In our plate reader one feed fibre and eight channel fibres enter the top of a round light distributor. We need a single clamp that keeps all nine ferrules seated.

Take the distributor's axis and its flat top, 36 mm across, as datum. The feed ferrule is on the axis. The channel ferrules stand on a 9 mm radius, every 45° starting at 0°. All are 6 mm across and end flush with the top. From the centre of each rises a fibre 1.5 mm thick. Every fibre has a ferrule at both ends, so it can only enter the clamp sideways. Two M3 threads are ready in the top at 15 mm radius, at 112.5° and 292.5°; button heads 5.7 mm across go there.

Loads are slight: the fibres' own spring. It works indoors, under the instrument's cover. Quantity: 1,200 a year, one in each reader.

All nine fibres must enter from the side, so every fibre's opening has to reach the rim. I cut a 36 mm disc of 1 mm stainless 304 by laser, with eight 2 mm slots running inward to the 9 mm radius and a ninth running to the centre. Tumbling removes the burrs that could nick a fibre.

The slots clear the 1.5 mm fibres by 0.25 mm a side, while the 6 mm ferrules stay trapped under the metal beside them.

The feed fibre's slot leaves at 22.5°, midway between two channel slots. The metal on either side of it is narrowest at their inner ends: 9 x sin 22.5° - 2 = 1.4 mm. That is enough for the fibres' light spring, and any other angle between those two would thin one side further.

The two screws sit opposite each other between slots. Their heads stay about 4 mm from the nearest fibres and inside the disc's edge.

The part in CadQuery (millimetres):

```python
"""Fibre star. Holds the ferrules down in the distributor; the fibres are laid into its slots first."""

import math
import cadquery as cq

CLAMP_T = 1
CLAMP_SLOT = 2
CLAMP_R = 15
HUB_D = 36
FIBRE_R = 9
CLEAR = {3: 3.4, 4: 4.5}


def ring(radius, count):
    return [(radius * math.cos(k * math.tau / count), radius * math.sin(k * math.tau / count)) for k in range(count)]


HUB_SCREWS = ring(CLAMP_R, 16)[5::8]

part = cq.Workplane("XY").circle(HUB_D / 2).extrude(CLAMP_T)
for start, count, turn in ((FIBRE_R, 8, 0), (0, 1, 360 / 16)):
    part = (
        part.polarArray(start + HUB_D / 2, turn, 360, count)
        .slot2D(HUB_D + CLAMP_SLOT, CLAMP_SLOT)
        .cutBlind(CLAMP_T)
    )

result = part.pushPoints(HUB_SCREWS).circle(CLEAR[3] / 2).cutBlind(CLAMP_T)
```
